The backbone of a motorised torch lifter, 1,500 a year, joins motor, guides and cover to a cutting machine, takes 390 N upward on the ram axis and should be light. Measured from the ram axis and the underside, a motor with 22 mm pilot stands on top at 161 mm, held by two long M3 screws that come down through diagonal corners of a 31 mm square; below sits a ram guide with 33.92 mm spigot and three M3 screws on a 40 mm circle, at 60, 180 and 300 degrees from the rear; a 7.938 mm guide rod with a 6.37 mm lower spigot stands 28 mm right. The machine's plate, 25 mm behind, has M6 screws at -20, 0 and 20 mm across, 38 and 57 mm up, limit-switch screws come 30 mm left at 61.3, 70.3, 120.7 and 129.7 mm, an earth screw 37 mm right at 26 mm, the motor lead passes 37 mm left, and the cover, 84.58 mm wide inside, screws to both sides with M3, 9.5 mm ahead and 20.5 mm behind at 3 and 158 mm up, and 22 mm behind at 80.5 mm up.

Two parallel faces and a mounting wall make a channel. At 1,500 a year an extrusion die pays, while milling from solid would waste most of the block. I choose 6063-T6 with 6 mm walls, sawn and milled to 84.5 mm wide, which leaves 0.08 mm inside the cover.

The crash load bends the upper leg at the wall: 390 N × 19 mm over an 84.5 × 6 mm section gives about 15 MPa.

The legs are extruded with 0.6 mm extra outside and faced to 161 mm, so motor and ram guide stand square. The 22 and 34 mm bores are chamfered to lead the spigots in. All four motor holes are tapped, so either diagonal can be used.

The machine's M6 threads go right through the wall; the switch and earth holes are blind. The rod's lower hole has an 11 mm recess, 2 mm deep, for its fastening. The motor lead gets an open notch, so its plug needn't pass a hole. Five M3 holes in each sawn side take the cover.

The model, in build123d:

```python
"""Frame."""

from math import cos, radians, sin, tan
from build123d import *

BOX_H = 161
BOX_W = 87
STROKE = 100
OVERTRAVEL = 2  # from each limit switch to its hard stop
EDGE = 0.3
PITCH = {2: 0.4, 3: 0.5, 4: 0.7, 6: 1.0}
SHEET = 1.21
BACK_X = 25
WALL, ROOT_R = 6, 0.5
LEG_STOCK = 0.6  # faced off top and bottom, so that motor and ram flange stand square
FRAME_D = 48
FRAME_W = BOX_W - 2 * SHEET - 0.08
LIP_X = BACK_X - FRAME_D
WEB_X = BACK_X - WALL
MOUNT_HOLES = [(y, z) for z in (38, 57) for y in (-20, 0, 20)]  # six M6 to the cutting machine, whose screws may enter 8 deep
FRONT_SCREWS = [(-9.5, WALL / 2), (-9.5, BOX_H - WALL / 2)]
REAR_SCREWS = [(BACK_X - 4.5, WALL / 2), (BACK_X - WALL / 2, BOX_H / 2), (BACK_X - 4.5, BOX_H - WALL / 2)]
SIDE_TAP, SIDE_DRILL = 6, 8
NOTCH_W = 7
GROMMET_D = 10
GROMMET_Y = FRAME_W / 2 - GROMMET_D / 2
WEB_TAP, WEB_DRILL = 4.35, 5.1  # blind M3 inside the web
BOND_AT = (-37, 26)  # the frame's own earth screw
MOTOR_BOLTS = 31
MOTOR_PILOT = 22
MOTOR_HOLES = [(x * MOTOR_BOLTS / 2, y * MOTOR_BOLTS / 2) for x, y in ((1, 1), (-1, 1), (-1, -1), (1, -1))]
RAM_TOP = 141.5
BLOCK_H = 12
BLOCK_SKIRT = 2
BLOCK_Z = RAM_TOP - BLOCK_SKIRT
CAM_Y = 13
RAMP_DEPTH, RAMP_ANGLE = 2.5, 30
RAMP_L = RAMP_DEPTH / tan(radians(RAMP_ANGLE))
ROD_Y = -28
ROD_SEAT = 7.95
ROD_SPIGOT = 6.4
COLLAR_RECESS = 11
COLLAR_SINK = 2
FLANGE_SEAT = 34
FLANGE_PCD = 40
FLANGE_HOLES = [(FLANGE_PCD / 2 * cos(radians(a)), FLANGE_PCD / 2 * sin(radians(a))) for a in (60, 180, 300)]
BUSH_TOP = BLOCK_Z - STROKE - OVERTRAVEL  # the lower hard stop
PLATE_AT = (-10, -3)
PLATE_SLOTS = [(x, PLATE_AT[1]) for x in (-14.5, -23.5)]
LEVER_PIVOT = (-8.5, 8.2)
LEVER_L = 13.5
LEVER_RISE = 3.4
ROLLER_R = 2.4
SWITCH_Y = CAM_Y + LEVER_PIVOT[1] + LEVER_RISE + ROLLER_R
UPPER_SWITCH_Z = BLOCK_Z + BLOCK_H - RAMP_L + OVERTRAVEL - LEVER_L - LEVER_PIVOT[0]
LOWER_SWITCH_Z = BUSH_TOP + RAMP_L + LEVER_L + LEVER_PIVOT[0]
PLATE_SCREWS = [(SWITCH_Y - v, z + way * u) for z, way in ((UPPER_SWITCH_Z, 1), (LOWER_SWITCH_Z, -1)) for u, v in PLATE_SLOTS]


def disc(d, z=0, bore=0):
    with BuildSketch(Plane.XY.offset(z)) as face:
        Circle(d / 2)
        if bore:
            Circle(bore / 2, mode=Mode.SUBTRACT)
    return face.sketch


def discs(d, centres, z=0):
    with BuildSketch(Plane.XY.offset(z)) as faces:
        with Locations(*centres):
            Circle(d / 2)
    return faces.sketch


def u_shape(width, reach, z=0):
    """Round about the origin, and square at y = reach."""
    with BuildSketch(Plane.XY.offset(z)) as face:
        Circle(width / 2)
        Rectangle(width, reach, align=(Align.CENTER, Align.MIN))
    return face.sketch


def tapped_hole(d, tapped, drilled):
    """The room that a blind tapped hole takes, below z = 0."""
    with BuildPart() as hole:
        extrude(disc(d), -tapped)
        extrude(disc(d - PITCH[d]), -drilled)
    return hole.part


def facing_front(x):
    """A plane at that depth, seen from the front: right, up, and out toward the viewer."""
    return Plane((x, 0, 0), x_dir=(0, -1, 0), z_dir=(-1, 0, 0))


def side_places(points, width):
    return [Plane((x, side * width / 2, z), x_dir=(1, 0, 0), z_dir=(0, side, 0)).location for side in (-1, 1) for x, z in points]


STANDING = (Align.CENTER, Align.CENTER, Align.MIN)


def channel_section():
    with BuildSketch(Plane.XZ) as channel:
        with Locations((LIP_X, BOX_H / 2)):
            Rectangle(FRAME_D, BOX_H + 2 * LEG_STOCK, align=(Align.MIN, Align.CENTER))
            Rectangle(FRAME_D - WALL, BOX_H - 2 * WALL, align=(Align.MIN, Align.CENTER), mode=Mode.SUBTRACT)
        fillet(channel.vertices(), ROOT_R)
    return channel.sketch


with BuildPart() as frame:
    extrude(channel_section(), FRAME_W / 2, both=True)
    Box(2 * FRAME_D, BOX_W, BOX_H, align=STANDING, mode=Mode.INTERSECT)
    # Top: NEMA 17 pilot and its four M3, so that either diagonal serves; guide rod; motor lead
    for d, centres in ((MOTOR_PILOT, [(0, 0)]), (3, MOTOR_HOLES), (ROD_SEAT, [(0, ROD_Y)])):
        extrude(discs(d, centres, BOX_H), -WALL, mode=Mode.SUBTRACT)
    extrude(Pos(0, GROMMET_Y) * u_shape(NOTCH_W, GROMMET_D, BOX_H), -WALL, mode=Mode.SUBTRACT)
    # Bottom: ram flange and its screws, guide rod
    for d, centres, depth in ((FLANGE_SEAT, [(0, 0)], WALL), (3, FLANGE_HOLES, WALL), (ROD_SPIGOT, [(0, ROD_Y)], WALL), (COLLAR_RECESS, [(0, ROD_Y)], COLLAR_SINK)):
        extrude(discs(d, centres), depth, mode=Mode.SUBTRACT)
    mouths = [(MOTOR_PILOT, BOX_H), (ROD_SEAT, BOX_H), (FLANGE_SEAT, 0)]
    circles = frame.edges().filter_by(GeomType.CIRCLE)
    chamfer([e for e in circles if (round(2 * e.radius, 2), round(e.arc_center.Z)) in mouths], EDGE)
    with Locations(*side_places(FRONT_SCREWS + REAR_SCREWS, FRAME_W)):
        add(tapped_hole(3, SIDE_TAP, SIDE_DRILL), mode=Mode.SUBTRACT)
    extrude(Plane.YZ * discs(6, MOUNT_HOLES, WEB_X), WALL, mode=Mode.SUBTRACT)
    with Locations(facing_front(WEB_X)), Locations(*[(-y, z) for y, z in (*PLATE_SCREWS, BOND_AT)]):
        add(tapped_hole(3, WEB_TAP, WEB_DRILL), mode=Mode.SUBTRACT)

result = frame.part
```
